Inside a pool cleaner's barrel this ring holds the outlet of a soft valve and lets water pressure pass between two chambers. Datum: a step in the barrel, upward toward the hose.

The barrel has radius 26.1 mm above the step and 25.1 mm below. The valve's neck has a groove of radius 16.5 mm, 3 mm wide from the datum, between beads of radius 17.5 mm. A sleeve pushes up from below with 35 N, between radius 23.1 and 24.9 mm. A tube with its end at 3 mm, radius 23.8 to 25.4 mm, backs the ring. Water must pass freely outside the valve's beads.

That tube has a latch tongue, rooted at 10 mm and tipped at 31 mm, inner face at radius 23.8 mm. An owner pushes it in 1.2 mm with a screwdriver; much more would break it, so please guard it. Chlorinated water; 60,000 a year.

A flat PP ring, 3 mm thick, fills the valve's groove and rests on the barrel's step. The sleeve pushes at about radius 24 mm and the tube backs it at about 24.6 mm, so the 35 N passes almost straight through and hardly bends the ring.

Four curved slots, 2.4 mm wide on a radius of 19.3 mm, open about 195 mm² in all. They lie between 18.1 and 20.5 mm, clear of the valve's beads. The webs between them are over 9 mm wide.

For the latch, an upstand of radius 22.5 mm and 1.7 mm wall rises 26 mm above the ring. Near its top it leaves the tongue about 1.6 mm of travel: enough for the 1.2 mm release, then a firm stop. Being a full circle, it works at any angle, so the ring needs no key. It stands outside the slots and leaves them open.

All features lie along the axis, so a two-plate injection mould makes it.

The part in CadQuery (millimetres):

```python
"""Ported collar."""

import math
import cadquery as cq

DRAFT = 1
SLOPE = math.tan(math.radians(DRAFT))
COLLAR_SEAT_R = 26.1
DIAPHRAGM_GROOVE_R = 16.5
COLLAR_T, PORTS, PORT_R, PORT_W, PORT_ARC = 3, 4, 19.3, 2.4, 55  # ported collar
GUARD_R, GUARD_T, GUARD_H = 22.5, 1.7, 26  # its upstand stops the upper tube's tongue from being overbent


def polar(r, angle):
    return r * math.cos(math.radians(angle)), r * math.sin(math.radians(angle))


def curved_slots(r, width, arc):
    inner, outer = r - width / 2, r + width / 2
    slots = cq.Workplane("XY")
    for k in range(PORTS):
        middle = (k + 0.5) * 360 / PORTS
        start, end = middle - arc / 2, middle + arc / 2
        slots = (
            slots.moveTo(*polar(inner, start))
            .threePointArc(polar(inner, middle), polar(inner, end))
            .tangentArcPoint(polar(outer, end), relative=False)
            .threePointArc(polar(outer, middle), polar(outer, start))
            .tangentArcPoint(polar(inner, start), relative=False)
            .close()
        )
    return slots


r, bore = COLLAR_SEAT_R - 0.1, DIAPHRAGM_GROOVE_R
top, lean = COLLAR_T + GUARD_H, GUARD_H * SLOPE * 0.55
collar = (
    cq.Workplane("XZ")
    .polyline([(bore + 0.4, 0), (r - 0.3, 0), (r, 0.3), (r - 0.05, COLLAR_T), (GUARD_R, COLLAR_T), (GUARD_R - lean, top - 0.8), (GUARD_R - lean - 0.4, top),
               (GUARD_R - GUARD_T + lean, top), (GUARD_R - GUARD_T, COLLAR_T), (bore, COLLAR_T), (bore, 0.4)])
    .close()
    .revolve(360, (0, 0, 0), (0, 1, 0))
    .cut(curved_slots(PORT_R, PORT_W, PORT_ARC).extrude(COLLAR_T))
)

result = collar
```
